Each hired street sweeper shows its fleet number low on the nose, where staff can read it from the front. The number goes on a plate that is glued into a flat-floored recess of the plastic front shell, 252 mm wide and 52 mm high with 8 mm corner radii. It meets rain, road salt, sun and pressure washers but carries no load, and 200 are needed a year.

Nothing loads this part, so weather and handling decide it. Aluminium 5052 stands up to salt water better than most sheet alloys, and a powder coat gives the number a dark, even ground.

I make the plate 240 × 48 mm. That leaves 6 mm at each end and 2 mm above and below, so it drops into the recess without fitting and a blade can get behind an end to change it. The corners have a 6 mm radius, to follow the recess and leave no sharp points.

At 2 mm thick it stays flat while it is handled and weighs about 60 g. It is cut by laser, because 200 a year don't pay for a blanking die. There are no holes: screws would only add leaks through the shell.

The model, in FreeCAD:

```python
"""Number plate."""

import FreeCAD as App
import Part
from FreeCAD import Vector

PLATE_W = 240
PLATE_H = 48
PLATE_T = 2
CORNER_R = 6

plate = Part.makeBox(PLATE_W, PLATE_H, PLATE_T, Vector(-PLATE_W / 2, -PLATE_H / 2, 0))
corners = [e for e in plate.Edges if abs(e.BoundBox.ZLength - PLATE_T) < 0.01]
plate = plate.makeFillet(CORNER_R, corners)

result = plate
Part.show(result)
```
